The hull of a radio-driven vehicle is open at the top of its rear wall. Close that rim and give two antennas a place to stand.

Take x = 0 at the rear wall's inner face, positive outward, and y = 0 at the centreline. The wall is 4 mm thick and 300 mm wide, and ends 4 mm below the hull's top plane. The side walls' top lips end at x = 0 and leave y ±114 open between them. A foam seal presses on the top plane from x -5 to 20, over 294 mm of width.

The load deck's edge is at x 34, above that plane; nothing may stand under or on it. The antennas have 6.35 mm threaded stems and bases of 16 and 19 mm, and their leads enter through the middle of the wall. Keep within x 75. Someone will step on whatever sticks out: allow 500 N. We build 120 vehicles a year.

Rim and antenna stand can be one flat piece, laser-cut from 4 mm S235. That thickness brings it flush with the side lips when it lies on the wall's top edge, so the foam meets no step.

The main strip is 300 mm wide and reaches x 20. A tongue 227.6 mm wide runs 5 mm inward between the side lips, with 0.2 mm of room at each end, and completes the seal's land.

A ledge 136 mm wide carries on to x 59. The two 6.6 mm antenna holes are at x 48, y ±50, so the larger base clears the deck's edge by 4.5 mm. The ledge ends 11 mm beyond the holes.

A 500 N step on its end acts 55 mm from the wall: 27.5 N m. Counting only the ledge's own 136 mm of width, that is 76 MPa. Radii of 12 mm at its outer corners and its roots spare shins and avoid a notch.

The model, in FreeCAD:

```python
"""Rear lip. Closes the hull's top rim at the rear, and carries the antennas on a ledge."""

import FreeCAD as App
import Part
from FreeCAD import Vector

HULL_HALF = 150
HULL_END = 595
WALL = 4
HULL_LIP = 36
WALL_X = HULL_END - WALL
END_LIP, END_LIP_TONGUE = 20, 5  # beyond the side walls' lips, and between them
LEDGE_END, LEDGE_HALF = 650, 68  # the rear lip runs on behind the deck's edge, and carries the antennas
ANTENNAS_AT, SMA_HOLE = dict(radio=(-639, 50), satellite=(-639, -50)), 6.6


def upright_edges(shape):
    return [e for e in shape.Edges if e.BoundBox.ZLength > WALL / 2]


def make_end_lip():
    """Closes the hull's top rim at the front, so that the gasket lies on steel all round."""
    lip = Part.makeBox(END_LIP, 2 * HULL_HALF, WALL, Vector(0, -HULL_HALF, 0))
    lip = lip.makeFillet(6, [e for e in upright_edges(lip) if e.CenterOfMass.x > 1])
    tongue_half = HULL_HALF - HULL_LIP - 0.2
    tongue = Part.makeBox(END_LIP_TONGUE, 2 * tongue_half, WALL, Vector(-END_LIP_TONGUE, -tongue_half, 0))
    return lip.fuse(tongue).removeSplitter()


ledge = Part.makeBox(LEDGE_END - WALL_X, 2 * LEDGE_HALF, WALL, Vector(0, -LEDGE_HALF, 0))
lip = make_end_lip().fuse(ledge).removeSplitter()
lip = lip.makeFillet(12, [e for e in upright_edges(lip)
                          if e.CenterOfMass.x > 1 and abs(abs(e.CenterOfMass.y) - LEDGE_HALF) < 0.01])
for x, y in ANTENNAS_AT.values():
    lip = lip.cut(Part.makeCylinder(SMA_HOLE / 2, WALL + 2, Vector(-x - WALL_X, -y, -1)))

result = lip
Part.show(result)
```
